- Last link of a robot arm: carries the tool and houses its electrics. IP54.
- Datum: the last joint's axis, and the end of its output spigot.
- Spigot: 75.98 mm across, 13 mm long; eight radial M3 threads 6.75 mm from its end, at 22.5° + 45° steps; slots for 4 mm dowels at radius 34 mm, 0° and 135°.
- A rubber band, 12 mm wide and 2 mm thick, covers that seam, flush with the 90 mm joint.
- Tool face: ISO 9409-1-50-4-M6, at most 45 mm beyond the datum.
- Inside: a 58 mm circuit board, 1.6 mm thick, with 11 mm plugs, on three 6 mm pillars with M3 studs 6 mm long, at radius 24 mm, 15°, 152° and 270°.
- In the side: two M12 buttons, 23 mm deep, and two M10 sockets, 17 mm deep.
- Loads: 7 kg tool; about the axis 70 N m peak, and 143 N m in a sudden stop.
- 1,000 a year.

Nearly every surface is round about one axis, and the tool face must run true to the bore that takes the joint's spigot, so I turn the flange from 6061-T6 bar, then drill it and anodise it. The tool face is 40 mm from the seat. A 14 mm floor holds the 6 mm recess and M6 threads 8 mm deep. Above it, pillars, board and plugs take 18.6 mm of a room that is 26 mm deep and 60 mm across. The wall round that room is 15 mm thick, so the buttons and sockets get spot faces and full threads. A 76 mm collar, 12.5 mm long, takes the spigot, with countersunk radial holes and two dowel holes. In a sudden stop, at 143 N m, each M3 carries 143 / (8 × 0.038) = 470 N.

The part in CadQuery (millimetres):

```python
"""Tool flange. z = 0 is the tool face, and z points to the joint, whose spigot ends at z = 40."""

import math
import cadquery as cq

FLANGE_REACH = 138  # J5 to the tool face
PITCH = {3: 0.5, 6: 1}
CLEAR = {3: 3.4}
SUNK_HEAD = {3: 6.72}
SINK = 0.3  # a countersunk head lies this far under a round face
LEAD_IN, EDGE = 0.5, 0.3
BAND_WIDTH = 12
BAND_THICK = 2
SPIGOT_LENGTH = BAND_WIDTH + 1
COLLAR_LENGTH = SPIGOT_LENGTH - 0.5  # from its seat
SEAM_SCREW_AT = (SPIGOT_LENGTH + 0.5) / 2  # from the seat
DOWEL, DOWEL_LENGTH = 4, 8  # two in each seam
DOWEL_DEPTH = DOWEL_LENGTH / 2 + 0.5
PILLAR = 3

END, SPIGOT, DOWEL_R, DOWELS, SEAM_SCREW, BOLTS = 85, 76, 34, (0, 135), 3, 8
OUTER_FACE = -END - SPIGOT_LENGTH  # of the output flange
SEAM_ANGLES = [(k + 0.5) * 360 / BOLTS for k in range(BOLTS)]
WRIST_D = 90
COLLAR_R = WRIST_D / 2 - BAND_THICK
ISO_SPIGOT, ISO_STEP, ISO_RECESS, ISO_RECESS_DEPTH, ISO_PCD, ISO_SCREW, ISO_THREAD, ISO_DOWEL = 63, 6, 31.5, 6, 50, 6, 8, 6
ISO_ANGLES, ISO_DOWEL_ANGLE = (45, 135, 225, 315), 90
FLANGE_SEAT = FLANGE_REACH + OUTER_FACE  # from the tool face
FLANGE_FLOOR, FLANGE_ROOM = 14, 60
FLANGE_BEVEL = 1.2  # the bright edge beside the band
PORT_HEIGHT = 28
BUTTON = 12
BUTTON_HEAD = 14
BUTTON_SEAT = 43.5
BUTTON_ANGLES = (60, 120)
SOCKET = 10
SOCKET_SPOT = 16
SOCKET_SEAT = 44
CAMERA_SOCKET_ANGLE, TOOL_SOCKET_ANGLE = 210, 165
TOOL_PILLAR_R = 24
TOOL_PILLAR_ANGLES = (15, 152, 270)


def around(r, angles):
    return [(r * math.cos(math.radians(a)), r * math.sin(math.radians(a))) for a in angles]


def radial(r, angles, z):
    """Places on a cylinder, with z pointing outward."""
    return [cq.Plane(origin=(x, y, z), xDir=(0, 0, -1), normal=(x, y, 0)) for x, y in around(r, angles)]


def chamfered(corners):
    """An outline from corners (r, z) or (r, z, chamfer)."""
    outline = []
    for k, (r, z, *size) in enumerate(corners):
        if not size:
            outline.append((r, z))
            continue
        for near in (corners[k - 1], corners[(k + 1) % len(corners)]):
            share = size[0] / math.dist((r, z), near[:2])
            outline.append((r + (near[0] - r) * share, z + (near[1] - z) * share))
    return outline


def turned(corners):
    return cq.Workplane("XZ").polyline(chamfered(corners)).close().revolve(360, (0, 0), (0, 1))


def tap(size, depth):
    """Diameter and depth of the thread and of its tap drill."""
    return [(size, depth), (size - PITCH[size], depth + 2 * PITCH[size])]


def countersink(size, depth, sink=SINK):
    hole, mouth = CLEAR[size] / 2, SUNK_HEAD[size] / 2 + sink
    return turned([(0, -depth), (hole, -depth), (hole, hole - mouth), (mouth + 0.5, 0.5), (0, 0.5)])


FLANGE_SECTION = [
    (0, ISO_RECESS_DEPTH),
    (ISO_RECESS / 2, ISO_RECESS_DEPTH),
    (ISO_RECESS / 2, 0, LEAD_IN),
    (ISO_SPIGOT / 2 - 0.01, 0, LEAD_IN),
    (ISO_SPIGOT / 2 - 0.01, ISO_STEP),
    (WRIST_D / 2, ISO_STEP, 2.5),
    (WRIST_D / 2, FLANGE_SEAT + 1, FLANGE_BEVEL),
    (COLLAR_R, FLANGE_SEAT + 1),
    (COLLAR_R, FLANGE_SEAT + COLLAR_LENGTH, EDGE),
    (SPIGOT / 2, FLANGE_SEAT + COLLAR_LENGTH, 0.8),
    (SPIGOT / 2, FLANGE_SEAT),
    (FLANGE_ROOM / 2, FLANGE_SEAT, LEAD_IN),
    (FLANGE_ROOM / 2, FLANGE_FLOOR),
    (0, FLANGE_FLOOR),
]
PORTS = [(BUTTON, BUTTON_HEAD + 1, BUTTON_SEAT, BUTTON_ANGLES), (SOCKET, SOCKET_SPOT, SOCKET_SEAT, (TOOL_SOCKET_ANGLE, CAMERA_SOCKET_ANGLE))]
TOOL_PILLAR_THREAD, ISO_DOWEL_DEPTH = 7, 7

flange = turned(FLANGE_SECTION)

# the seam's screws and dowels
seam_screw = countersink(SEAM_SCREW, COLLAR_R - SPIGOT / 2 + 1).val()
for place in radial(COLLAR_R, SEAM_ANGLES, FLANGE_SEAT + SEAM_SCREW_AT):
    flange = flange.cut(cq.Workplane(obj=seam_screw.moved(cq.Location(place))))
flange = flange.cut(
    cq.Workplane("XY", origin=(0, 0, FLANGE_SEAT))
    .pushPoints(around(DOWEL_R, DOWELS)).circle(DOWEL / 2).extrude(-DOWEL_DEPTH)
)

# the tool face
for d, depth in tap(ISO_SCREW, ISO_THREAD):
    flange = flange.cut(cq.Workplane("XY").pushPoints(around(ISO_PCD / 2, ISO_ANGLES)).circle(d / 2).extrude(depth))
flange = flange.cut(
    cq.Workplane("XY").pushPoints(around(ISO_PCD / 2, [ISO_DOWEL_ANGLE])).circle(ISO_DOWEL / 2).extrude(ISO_DOWEL_DEPTH)
)

# the pillars on the floor
for d, depth in tap(PILLAR, TOOL_PILLAR_THREAD):
    flange = flange.cut(
        cq.Workplane("XY", origin=(0, 0, FLANGE_FLOOR))
        .pushPoints(around(TOOL_PILLAR_R, TOOL_PILLAR_ANGLES)).circle(d / 2).extrude(-depth)
    )

# buttons and sockets
for thread, spot, seat, angles in PORTS:
    for place in radial(seat, angles, PORT_HEIGHT):
        flange = flange.cut(cq.Workplane(place).circle(spot / 2).extrude(3))
        flange = flange.cut(cq.Workplane(place).circle(thread / 2).extrude(-(seat - FLANGE_ROOM / 2 + 2)))

result = flange
```
